Please design the plate that carries one end of a welding turntable's tilt axis. All sizes are from that axis.

- Bearing unit: 60 mm hole, three M8 screws on a 76 mm circle, at 105, 225 and 345 degrees from level rearward, counted upward. They go into weld nuts with 10.5 mm pilots.
- Foot: welded to a 38 mm square tube whose top is 202 mm below the axis and reaches from 85 mm ahead to 279 mm behind. The tube's middle lies 5.5 mm inboard of the plate's outer face.
- The 320 mm table tilts from level to 120 degrees, over the plate. Its underside stays 83 mm from the axis.
- The tilting head sweeps a 100 mm radius, up to 27 mm inboard of the plate's outer face.

Load: 1.2 kN downward at the bearing. 600 a year, coated after welding.

The table's sweep sets the outline. At 120 degrees the table leans 30 degrees past upright, so the plate's front edge leans 30 degrees too, 62 mm from the axis. That leaves at least 16 mm under the table. The web stops 57 mm above the axis.

The lean puts the foot 45 to 258 mm behind the axis, so the load overhangs it. About the foot's middle, 1.2 kN × 152 mm gives 182 N m. The flat web alone, 4 × 196 mm, sees about 7 MPa from bending and 1.5 MPa from the load pressing straight down, together just under 9 MPa at its front edge.

A thin plate would rather bend sideways, so both long edges are folded inward. The 20 mm folds clear the head by 7 mm and end above the tube, where they are welded; the weld fills the small gap under the rear one.

The plate is laser-cut from 4 mm S355 with its bearing and nut holes, then folded at a 4 mm inside radius. The front fold's foot is trimmed so that the leaning edge stands level for welding.

The model, in CadQuery:

```python
"""Far side plate.

The origin is on the tilt axis, in the plate's outer face; y is up and z points outward.
The plate is drawn with x to the rear and mirrored at the end, so in the finished solid x points ahead.
"""

from math import cos, radians, sin, tan
import cadquery as cq

PIVOT_Z = 250
TUBE = 38
FOOT_H = 10
TUBE_TOP = FOOT_H + TUBE
PLATE_T = 4
PLATE_LIP = 20
LEAN = 30
PLATE_FRONT, PLATE_REAR = 62, 124  # tilt axis to the outside of the folded edges
PLATE_TOP, PLATE_NOSE, PLATE_KNEE = 57, -26, 25
PLATE_FOOT = TUBE_TOP - PIVOT_Z
TOE_RISE, TOE_ANGLE = 2 * PLATE_T * tan(radians(LEAN)), 60  # the front fold is cut back to stand on the tube
UNIT_PCD = 76
UNIT_CLOCK = 105
UNIT_HOLE = 60
WELD_NUT_PILOT = (10.5, 0.9)


def polar(radius, angle):
    return radius * cos(radians(angle)), radius * sin(radians(angle))


def circle_of(pcd, count, start=0):
    return [polar(pcd / 2, start + 360 * k / count) for k in range(count)]


def outline(points):
    """A closed wire with straight sides."""
    return cq.Wire.makePolygon(points, close=True)


def fold(start, out, up, length, t, leg):
    """A bend of inside radius t and its leg. It leaves the sheet's underside at start, heading out, turns toward up and runs along out x up."""
    plane = cq.Plane(origin=start, xDir=out, normal=out.cross(up))
    s, c = sin(radians(45)), cos(radians(45))
    return (
        cq.Workplane(plane)
        .moveTo(0, 0)
        .threePointArc((2 * t * s, 2 * t - 2 * t * c), (2 * t, 2 * t))
        .lineTo(2 * t, 2 * t + leg)
        .lineTo(t, 2 * t + leg)
        .lineTo(t, 2 * t)
        .threePointArc((t * s, 2 * t - t * c), (0, t))
        .close()
        .extrude(length)
    )


PLATE_OUT, PLATE_UP = cq.Vector(*polar(1, LEAN)), cq.Vector(*polar(1, 90 + LEAN))


def on_fold(offset, height):
    """Where the leaning line at that distance from the tilt axis reaches that height."""
    return cq.Vector((offset - height * PLATE_OUT.y) / PLATE_OUT.x, height)


FRONT_FOLD = on_fold(2 * PLATE_T - PLATE_FRONT, PLATE_FOOT), PLATE_OUT * (2 * PLATE_T - PLATE_FRONT) + PLATE_UP * PLATE_KNEE
REAR_FOLD = on_fold(PLATE_REAR - 2 * PLATE_T, PLATE_FOOT), on_fold(PLATE_REAR - 2 * PLATE_T, PLATE_TOP)


def plate_web():
    return (
        cq.Workplane("XY")
        .polyline([FRONT_FOLD[0], *REAR_FOLD, cq.Vector(PLATE_NOSE, PLATE_TOP), FRONT_FOLD[1]])
        .close()
        .pushPoints([(0, 0)])
        .circle(UNIT_HOLE / 2)
        .pushPoints(circle_of(UNIT_PCD, 3, UNIT_CLOCK))
        .circle(WELD_NUT_PILOT[0] / 2)
        .extrude(-PLATE_T)
    )


def toe_relief():
    """What the laser takes off the foot of the front fold, so that the leaning edge stands level."""
    axis, inside, outside = FRONT_FOLD[0] - cq.Vector(0, 0, 2 * PLATE_T), PLATE_T / 2, 3 * PLATE_T

    def rib(angle, height):
        ray = cq.Vector(0, 0, cos(radians(angle))) - PLATE_OUT * sin(radians(angle))
        return outline([axis + ray * r + PLATE_UP * h for r, h in ((inside, -2), (outside, -2), (outside, height), (inside, height))])

    ramp = cq.Solid.makeLoft([rib(TOE_ANGLE * k / 4, TOE_RISE * k / 4) for k in range(5)])
    level = cq.Solid.makeLoft([rib(TOE_ANGLE, TOE_RISE), rib(120, TOE_RISE), rib(175, TOE_RISE)], True)
    tip = axis - cq.Vector(0, 0, PLATE_LIP)
    lip = cq.Solid.extrudeLinear(
        outline([axis - PLATE_OUT * inside, axis - PLATE_OUT * outside, tip - PLATE_OUT * outside, tip - PLATE_OUT * inside]),
        [],
        PLATE_UP * TOE_RISE,
    )
    return cq.Workplane(obj=ramp).union(cq.Workplane(obj=level)).union(cq.Workplane(obj=lip))


def make_far_side_plate():
    leg, inward = PLATE_LIP - 2 * PLATE_T, cq.Vector(0, 0, -1)
    return (
        fold(FRONT_FOLD[1], PLATE_OUT * -1, inward, (FRONT_FOLD[1] - FRONT_FOLD[0]).Length, PLATE_T, leg)
        .cut(toe_relief())
        .union(fold(REAR_FOLD[0], PLATE_OUT, inward, (REAR_FOLD[1] - REAR_FOLD[0]).Length, PLATE_T, leg))
        .union(plate_web())
        .mirror("YZ")
    )


result = make_far_side_plate()
```
